Two axes of a robot cross at right angles in this housing, and all sizes run from that crossing. On the bend axis, 44 mm to the side, it bolts to a reducer's output with eight M4 threads on a 54 mm circle and a 32 mm pilot 6 mm high, and it holds a 6002 bearing (32 × 9 mm) whose inner end lies at 29 mm. On the tool axis it carries a second reducer: an 80 mm flange seated at 38 mm, a 60 mm spigot 8 mm long behind it, eight M3 on a 72 mm circle, and a cover ring on six M4 on a 92 mm circle at 44 mm. Two 27 mm mitre gears mesh inside and need greasing from outside, a 5 mm gauge pin enters 56 mm from the bend axis, and peak torques are 56 and 32 N m; build 300 a year.

The mitre gears run well only if both axes cross truly, so one rigid body holds both bearings. It hangs at the end of the arm, hence A356-T6 aluminium. It is sand-cast solid: the rooms inside are short round bores that machining makes anyway, so a core would save little.

One 32 mm bore, 15.1 mm deep, takes the 6 mm pilot and the 9 mm bearing one behind the other. Both are thus centred by the same cut. Gear rooms of 29 mm clear the teeth by about 1 mm.

Six M4 screws hold the body to the output. At 4 kN each, friction carries 6 × 4,000 × 0.15 × 0.027 = 97 N m against 56. Two of them are longer and sit in deep counterbores through the barrel. The output's other two threads, nearest the tool, stay empty: the mitre gear on the tool axis bars the way to them.

The barrel is about 101 mm across at its mouth, which leaves 2.6 mm outside four of the ring's threads. The flat face toward the bend reducer passes the other two at 2.2 mm. A plugged M8 hole leads grease to the gears.

The model, in CadQuery:

```python
"""Wrist body."""

import math
import cadquery as cq

CLEARANCE = {4: 4.5}  # ISO 273, medium
PITCH = {3: 0.5, 4: 0.7, 8: 1.25}
TAP_DRILL = {3: 2.5, 4: 3.3, 8: 6.8}
STOCK, DRAFT, LEAD_IN = 3, 1.5, 0.5
ZERO_PIN = 5
GREASE_WAY = 6.5

J5_Y = -44
J5_ZERO_R = 56  # the gauge pin's hole, straight below the bend axis; it meets one in the forearm when the wrist is bent by 90 degrees
WRIST_R, WRIST_TOP, RING6_X = 50, 2, 44
CHEEK, CONE = (45, -27), (16, 2)  # radius and Y of the cheek on J5 and of the gear dome's tip
WRIST_BAND, WRIST_RIB = (50.6, 28), (18, 12, 38)  # the band behind the flange ring: radius, and X of its seam; the rib beside the cheek: length, width, height
BEVEL_BACK = 29
WRIST_BEARING = (15, 32, 9)  # 6002
GEAR_ROOM = 29
J5_OUT_SCREWS = 54
J6_FLANGE, J6_SPIGOT, J6_CASE_SCREWS = 80, 60, 72
J6_SEAT = RING6_X - 6
J6_PILOT_END = J6_SEAT - 9


def between(low, high, reach=200):
    """All that lies from low to high along X, its two ends drafted from the parting plane."""
    lean = reach * math.tan(math.radians(1.2))
    ends = [(low, 0), (low + lean, -reach), (high - lean, -reach), (high, 0), (high - lean, reach), (low + lean, reach)]
    return cq.Workplane("XZ").polyline(ends).close().extrude(1000, both=True)


def tapped(mouth, m, depth):
    """Threads are plain, at their major diameter; the tap drill runs on by three pitches."""
    thread = mouth.circle(m / 2).extrude(-depth)
    pilot = mouth.circle(TAP_DRILL[m] / 2).extrude(-depth - 3 * PITCH[m])
    return thread.union(pilot)


def wrist_casting():
    dome = (
        cq.Workplane("XY")
        .polyline([(0, J5_Y - STOCK - 4), (CHEEK[0], J5_Y - STOCK - 4), CHEEK, CONE, (0, CONE[1] + 3)])
        .close()
        .revolve(360, (0, 0), (0, 1))
    )
    barrel = cq.Workplane("YZ").circle(WRIST_R).extrude(60).intersect(between(WRIST_TOP, RING6_X + STOCK + 1))
    band = cq.Workplane("YZ").circle(WRIST_BAND[0]).extrude(60).intersect(between(WRIST_BAND[1], RING6_X + STOCK + 1.5))
    length, width, height = WRIST_RIB
    rib = (
        cq.Workplane("XY")
        .center(WRIST_BAND[1] + length / 2 - 1, J5_Y + width / 2 + 1)
        .rect(length, width)
        .extrude(height, taper=DRAFT)
        .faces(">Z")
        .edges("|X")
        .fillet(4)
    )
    foot = (
        cq.Workplane("XY")
        .center(15, (J5_Y - 6 + CHEEK[1]) / 2)
        .placeSketch(cq.Sketch().rect(50, CHEEK[1] - J5_Y + 6).vertices().fillet(2))
        .extrude(62, taper=DRAFT)
        .mirror("XY")
    )
    return dome.union(barrel).union(band).union(rib).union(foot)


wrist_face = cq.Workplane("XZ", origin=(0, J5_Y, 0))
wrist_mouth = cq.Workplane("YZ", origin=(RING6_X, 0, 0))

wrist = wrist_casting()
wrist = wrist.cut(wrist_face.rect(170, 170).extrude(10))
wrist = wrist.cut(wrist_mouth.rect(120, 120).extrude(2 * STOCK))

# bearing seat and gear room on J5
r = WRIST_BEARING[1] / 2
j5_bore = (
    cq.Workplane("XY")
    .polyline([
        (0, J5_Y), (r + LEAD_IN, J5_Y), (r, J5_Y + LEAD_IN), (r, 0.1 - BEVEL_BACK),
        (GEAR_ROOM / 2, 0.1 - BEVEL_BACK), (GEAR_ROOM / 2, -5), (0, -5),
    ])
    .close()
    .revolve(360, (0, 0), (0, 1))
)

# flange recess, pilot and gear room on J6
recess, pilot = (J6_FLANGE + 1) / 2, J6_SPIGOT / 2
j6_bore = (
    cq.Workplane("XY")
    .polyline([
        (RING6_X, 0), (RING6_X, recess + LEAD_IN), (RING6_X - LEAD_IN, recess), (J6_SEAT, recess),
        (J6_SEAT, pilot + LEAD_IN), (J6_SEAT - LEAD_IN, pilot), (J6_PILOT_END, pilot),
        (J6_PILOT_END, GEAR_ROOM / 2), (J6_PILOT_END - 22, GEAR_ROOM / 2), (J6_PILOT_END - 22, 0),
    ])
    .close()
    .revolve(360, (0, 0), (1, 0))
)
wrist = wrist.cut(j5_bore).cut(j6_bore)

# J5 output screws: start angle, count, grip and counterbore height; the long ones go through the barrel
for start, count, grip, sink in ((112.5, 4, 12, 30), (-67.5, 2, 32, 59)):
    shanks = wrist_face.polarArray(J5_OUT_SCREWS / 2, start, 135, count).circle(CLEARANCE[4] / 2).extrude(-grip)
    heads = (
        cq.Workplane("XZ", origin=(0, J5_Y + grip, 0))
        .polarArray(J5_OUT_SCREWS / 2, start, 135, count)
        .circle(4)
        .extrude(-sink)
    )
    wrist = wrist.cut(shanks).cut(heads)

# J6 case
j6_seat = cq.Workplane("YZ", origin=(J6_SEAT, 0, 0))
wrist = wrist.cut(tapped(j6_seat.polarArray(J6_CASE_SCREWS / 2, 22.5, 360, 8), 3, 8))

# flange ring
wrist = wrist.cut(tapped(wrist_mouth.polarArray(92 / 2, 30, 360, 6), 4, 10.5))

# zero pin
wrist = wrist.cut(wrist_face.center(0, -J5_ZERO_R).circle(ZERO_PIN / 2).extrude(J5_Y - CHEEK[1]))

# greases the mitre gears
inlet = cq.Workplane("ZX", origin=(16, WRIST_R + 1, 0))
wrist = wrist.cut(tapped(inlet, 8, 12 + 1))
wrist = wrist.cut(inlet.circle(GREASE_WAY / 2).extrude(-(WRIST_R - 12 + 1)))

result = wrist
```
